Part of a pan-tilt head on a classroom robot: it carries the camera and tilts 90° up and down, together with the servo that drives it.

Datum: the tilt axis, midway between the two yoke arms.
- Servo: 12.2 mm deep, centred on the axis. Its case runs from 5.9 mm below the axis to 17.1 mm above. Its ears present a face 2.8 mm right of the middle, looking left, with Ø2.2 holes 8.4 mm below and 19.6 mm above the axis. Ears 2.2 mm thick.
- Left arm: from 13.3 to 15.3 mm, end radius 3.8, with a fixed Ø3.5 pin out to 17.5 mm.
- Right arm: from 13.3 to 17.0 mm, end radius 5.
- From 6.5 to 15 mm below the axis, both arms start 5.2 mm behind it and their inner faces come in to 12.3 mm.
- Level with the camera ahead, a fixed block starts 11.1 mm behind the axis and 6.5 mm below it.
- Camera board: 28 × 28 × 1.2 mm, facing forward, centre 9.7 mm above the axis; 8.5 g with its lead.
- Stall torque 0.147 N m.
- Yearly need: 3,000.

The camera wants a flat plate and the servo wants lugs behind it, so this is one ABS moulding that parts at the plate's back.

The plate is 2.4 mm thick and starts 6.3 mm ahead of the axis. That clears the servo by 0.2 mm and the right arm's rounded end by 1.3 mm, so the plate can be 34 mm wide and pass in front of both arms. Below, a 24 mm tongue ends 10.6 mm under the axis. When the camera looks down, that end swings back between the arms, 0.3 mm from each, and passes the fixed block by 0.5 mm.

Two lugs meet the servo's ears. They are 4.3 mm thick, so a 2 × 6.5 mm tapping screw through a 2.2 mm ear uses their full depth. Their holes are 28 mm apart, and a stall loads each with only 147/28 = 5.25 N. On the left a 1.4 mm eye with a Ø3.75 hole hooks over the pin. Slides form these three holes.

The camera sits on 1 mm foam tape between side clips and low ledges, both 28.5 mm apart, so pupils place it square.

CAD program (CadQuery, mm):

```python
"""Cradle. The origin is on the tilt axis, midway between the arms; x points left along the axis, y up and z forward."""

import math
import cadquery as cq

SIDES = (1, -1)
DRAFT = 0.6
SLOPE = math.tan(math.radians(DRAFT))
TAPPING_PILOT = 1.5
SERVO_DOME = 26
SERVO_MID = 5.6
EAR_PITCH = 28
EAR_Z = 15.8
PIVOT_D = 3.5
PIVOT_PLAY = 0.25
TILT_SERVO_X = SERVO_DOME / 2
CRADLE_W, CRADLE_TOP, CRADLE_R, CRADLE_WAIST, CRADLE_TONGUE_W, CRADLE_FOOT = 34, 26.5, 8, -3.6, 24, -10.6
CRADLE_BACK, CRADLE_T = 6.3, 2.4
CRADLE_FRONT = CRADLE_BACK + CRADLE_T
CLIP_L, CLIP_H, CLIP_T, CLIP_WINDOW = 16, 9.5, 2, (13.5, 2.4)
LEDGE_L, LEDGE_T, LEDGE_H = 12, 1.2, 2
LUG_T, LUG_R, EYE_T, EYE_R = 4.3, 2.05, 1.4, 3.4
LUG_X = TILT_SERVO_X - EAR_Z
CAMERA = 28
CAMERA_Y = 9.7
CAMERA_PLAY = 0.5


def row(count, pitch):
    """Places of a row of holes about its middle."""
    return [(k - (count - 1) / 2) * pitch for k in range(count)]


LUG_YS = [SERVO_MID + y for y in row(2, EAR_PITCH)]


def cradle_lug(x, thick, y, r, low, high):
    """Web on the cradle's back from low to high, round about a hole at y; it thins toward its end."""
    def touch(root, s):
        angle = math.atan2(CRADLE_BACK, root - y) + s * math.acos(r / math.hypot(root - y, CRADLE_BACK))
        return y + r * math.cos(angle), r * math.sin(angle)

    lean = (CRADLE_BACK + r) * SLOPE
    profile = (
        cq.Workplane("XZ")
        .polyline([(x, CRADLE_BACK), (x + lean, -r), (x + thick - lean, -r), (x + thick, CRADLE_BACK)])
        .close()
        .extrude(CRADLE_W, both=True)
    )
    return (
        cq.Workplane("YZ", origin=(x, 0, 0))
        .moveTo(low, CRADLE_BACK)
        .lineTo(*touch(low, 1))
        .threePointArc((y, -r), touch(high, -1))
        .lineTo(high, CRADLE_BACK)
        .close()
        .extrude(thick)
        .intersect(profile)
    )


room = CAMERA + CAMERA_PLAY
clip_y = CRADLE_WAIST + 1.5 + CLIP_L / 2
seat = LUG_X - CRADLE_BACK * SLOPE
webs = [cradle_lug(seat, LUG_T, LUG_YS[0], LUG_R, CRADLE_FOOT, LUG_YS[0] + LUG_R + 0.15),
        cradle_lug(seat, LUG_T, LUG_YS[1], LUG_R, LUG_YS[1] - LUG_R - 0.15, CRADLE_TOP - 1.5),
        cradle_lug(CRADLE_W / 2 - EYE_T, EYE_T, 0, EYE_R, CRADLE_WAIST, 10)]

back = cq.Workplane("XY", origin=(0, 0, CRADLE_BACK))
front = cq.Workplane("XY", origin=(0, 0, CRADLE_FRONT))

tongue = (
    back.center(0, (CRADLE_WAIST + CRADLE_FOOT) / 2)
    .rect(CRADLE_TONGUE_W, CRADLE_WAIST - CRADLE_FOOT)
    .extrude(CRADLE_T)
)
windows = (
    back.pushPoints([(s * (room - CLIP_WINDOW[1] - 0.6) / 2, clip_y + 1.5) for s in SIDES])
    .slot2D(*CLIP_WINDOW, 90)
    .extrude(CRADLE_T)
)
# side clips for a 28 x 28 camera board
clips = (
    front.pushPoints([(s * (room + CLIP_T) / 2, clip_y) for s in SIDES])
    .rect(CLIP_T, CLIP_L)
    .extrude(CLIP_H, taper=DRAFT)
)
# ledges above and below it
ledges = (
    front.pushPoints([(0, CAMERA_Y + s * (room + LEDGE_T) / 2) for s in SIDES])
    .rect(LEDGE_L, LEDGE_T)
    .extrude(LEDGE_H, taper=2)
)

cradle = (
    back.center(0, (CRADLE_TOP + CRADLE_WAIST) / 2)
    .rect(CRADLE_W, CRADLE_TOP - CRADLE_WAIST)
    .extrude(CRADLE_T)
    .edges("|Z and >Y")
    .fillet(CRADLE_R)
    .union(tongue)
    .cut(windows)
    .union(clips)
    .union(ledges)
)
for web in webs:  # two lugs for the servo's ears, and the pivot eye
    cradle = cradle.union(web)

pilots = (
    cq.Workplane("YZ", origin=(LUG_X - 1, 0, 0))
    .pushPoints([(y, 0) for y in LUG_YS])
    .circle(TAPPING_PILOT / 2)
    .extrude(LUG_T + 2)
)
pivot = (
    cq.Workplane("YZ", origin=(CRADLE_W / 2, 0, 0))
    .circle((PIVOT_D + PIVOT_PLAY) / 2)
    .extrude(3 * EYE_T / 2, both=True)
)

result = cradle.cut(pilots).cut(pivot)
```
